In a robot's balancer, this rod draws a disc against two springs and so holds up the arm. All positions are measured from the centre of its pin.
- Pin: 40 mm, in a fork 56 mm wide whose floor is 43 mm from the pin's axis. The rod swings on it on two needle bearings, 47 mm outside and 20 mm wide.
- Guide bush: 45 mm nominal bore. The sliding part must begin no more than 70 mm from the pin and run to at least 446 mm.
- Spring disc: 26 mm bore, 20 mm thick, from 502 to 522 mm. The springs push it away from the pin's end.
- The barrel's cover limits the rod to 570 mm.
- Pull: 10 to 25 kN, changing at every arm movement.
- The joint to the disc must not work loose. 3,000 a year.

The rod lives in changing tension, so I avoid a welded or screwed eye. Rod and eye are one drop forging in 42CrMo4, heat treated, and at 3,000 a year the dies pay. The eye is 80 mm across, which leaves 3 mm to the fork's floor, and 50 mm wide, which leaves 3 mm on each side. Its bore takes both needle bearings.

The shank is turned and ground to just under 45 mm, and hard chromed where it slides. At 502 mm it steps down to 26 mm for the disc, which an M24 nut holds from behind. The weakest section is the 19.6 mm relief beside the thread: 25,000 N / 302 mm² = 83 MPa, low for this steel.

The nut is a self-locking one with an insert, 28.7 mm high, and the insert keeps it from turning. It ends at 550.7 mm. A 4 mm cross hole at 554 mm takes a spring pin, which begins 1.3 mm behind the nut. At 3 mm pitch that is 0.4 of a turn, so the pin cannot keep the nut tight, only keep it from coming off; a plain nut will not do. The tail ends at 566 mm, 4 mm short of the cover.

The model, in CadQuery:

```python
"""Balancer rod, along z. The pin's centre is at z = 348 and the tail points to -z, so a position in the brief is 348 - z."""

import math
import cadquery as cq

J2_OUT = 312
LEAD_IN = 0.8
SLIP = 0.04
TRUNNION_BACK = -260
CRANK = 224
ROD_D = 45
ROD_THREAD = 24
DISC_AT = -182
DISC_THICK = 20
EYE_R = 40
EYE_WIDE = 50
EYE_SHANK = 68
NEEDLE_D = 47
NEEDLE_SEAT = NEEDLE_D - 0.04  # R6, for a drawn cup
SPRING_PILOT = 10
EYE_HOME = J2_OUT - TRUNNION_BACK - CRANK

ROD_END = EYE_HOME - EYE_SHANK
DISC_FRONT = DISC_AT + 2 * SPRING_PILOT + 8
NUT_SEAT, ROD_TAIL, ROD_FORGED, FORGE_DRAFT = DISC_FRONT - DISC_THICK, -218, 49, 5
THREAD_END = NUT_SEAT - 29
LOCK_PIN_D = 4
CHAMFER = 1

neck_r = 19.6 / 2
thread_r = ROD_THREAD / 2
pilot_r = (26 - SLIP) / 2
rod_r = (ROD_D - 0.08) / 2

# Turned rod, with a chamfer on every outside corner, and the forged shank behind the eye
rod = (
    cq.Workplane("XZ")
    .polyline([
        (0, ROD_TAIL),
        (neck_r - CHAMFER, ROD_TAIL),
        (neck_r, ROD_TAIL + CHAMFER),
        (neck_r, THREAD_END),
        (thread_r - CHAMFER, THREAD_END),
        (thread_r, THREAD_END + CHAMFER),
        (thread_r, NUT_SEAT - CHAMFER),
        (thread_r - CHAMFER, NUT_SEAT),
        (neck_r, NUT_SEAT),
        (neck_r, NUT_SEAT + 6),
        (pilot_r - CHAMFER, NUT_SEAT + 6),
        (pilot_r, NUT_SEAT + 6 + CHAMFER),
        (pilot_r, DISC_FRONT),
        (rod_r - CHAMFER, DISC_FRONT),
        (rod_r, DISC_FRONT + CHAMFER),
        (rod_r, ROD_END),
        (ROD_FORGED / 2, ROD_END),
        (ROD_FORGED / 2, EYE_HOME),
        (0, EYE_HOME),
    ])
    .close()
    .revolve(360, (0, 0, 0), (0, 1, 0))
    .rotate((0, 0, 0), (0, 0, 1), 45)
)

# Forged eye, drafted to both sides
eye_side_r = EYE_R - EYE_WIDE / 2 * math.tan(math.radians(FORGE_DRAFT))
eye = (
    cq.Workplane("XY", origin=(0, 0, EYE_HOME))
    .polyline([
        (-EYE_WIDE / 2, 0),
        (-EYE_WIDE / 2, eye_side_r),
        (0, EYE_R),
        (EYE_WIDE / 2, eye_side_r),
        (EYE_WIDE / 2, 0),
    ])
    .close()
    .revolve(360, (0, 0, 0), (1, 0, 0))
    .faces("<X or >X")
    .edges()
    .fillet(3)
)

# Rod and eye are one piece.
piece = rod.union(eye)

# Needle bearing seat, with a lead-in
piece = piece.copyWorkplane(
    cq.Workplane("YZ", origin=(EYE_WIDE / 2, 0, EYE_HOME))
).cskHole(NEEDLE_SEAT, NEEDLE_SEAT + 2 * LEAD_IN, 90)

# a spring pin behind the nut
piece = piece.copyWorkplane(
    cq.Workplane("YZ", origin=(10, 0, THREAD_END - 3))
).hole(LOCK_PIN_D, 22)

result = piece
```
